An acetal output shaft, 6.1 mm across, needs an upper bearing in the ABS housing of a hobby servo. Take heights downward from the closed end of the seat. The seat is a 9.0 mm bore with a shoulder at 0; the shoulder's own hole is 6.6 mm. The housing's ceiling is at 1.7 mm. The gear's hub, 7.4 mm across, comes up to 2.1 mm and must keep 0.2 mm of end play against the bearing, not touch the ceiling. The horn loads the bearing with up to 70 N sideways at stall, at slow, reversing speeds, greased, from -10 to 50 °C. The running play should be about 0.08 mm after fitting. Workers fit it by hand press, and should not have to look which way up it goes. We use 200,000 a year.

The end play fixes the height: 2.1 less 0.2 is 1.9 mm, so the ring stands 0.2 mm proud of the ceiling and the hub meets nylon, not ABS. PA6 runs well against acetal.

The outside is 9.1 mm, 0.1 mm over the seat, which holds the ring without glue or clips. Pressing closes the bore by about half of that, so it is moulded at 6.23 mm and ends at 6.18 mm, with the 0.08 mm of play asked for.

All four edges have 0.2 mm chamfers, so either end can go in first. They leave 1.5 mm of bearing length: 70 / (6.1 x 1.5) = 7.7 MPa at stall, which PA6 carries at this speed.

A moulded ring needs a gate, and a scar on the seat would push it off centre. One side is therefore cut to a flat 0.6 mm inside the seat's radius, where the scar touches nothing.

The model, in build123d:

```python
"""Bushing. Z = 0 is its end toward the gear's hub, 1.9 mm below the closed end of the seat; Z points up."""

import functools
from build123d import *

SHAFT_D = 6.1
BEARING_PLAY = 0.08
BUSH_D, BUSH_H, BUSH_TIGHT, BUSH_CHAMFER = 9.0, 1.9, 0.1, 0.2
BUSH_BORE = SHAFT_D + BEARING_PLAY + BUSH_TIGHT / 2     # pressing it in closes it by half of the interference
BUSH_FLAT_X = BUSH_D / 2 - 0.6                      # a flat keeps the scar of its gate clear of the seat
UP = (Align.CENTER, Align.CENTER, Align.MIN)


@functools.cache
def make_bushing():
    with BuildPart() as bushing:
        Cylinder((BUSH_D + BUSH_TIGHT) / 2, BUSH_H, align=UP)
        Cylinder(BUSH_BORE / 2, BUSH_H, align=UP, mode=Mode.SUBTRACT)
        chamfer(bushing.edges().filter_by(GeomType.CIRCLE), BUSH_CHAMFER)
        split(bisect_by=Plane.YZ.offset(BUSH_FLAT_X), keep=Keep.BOTTOM)
    return bushing.part


result = make_bushing()
```
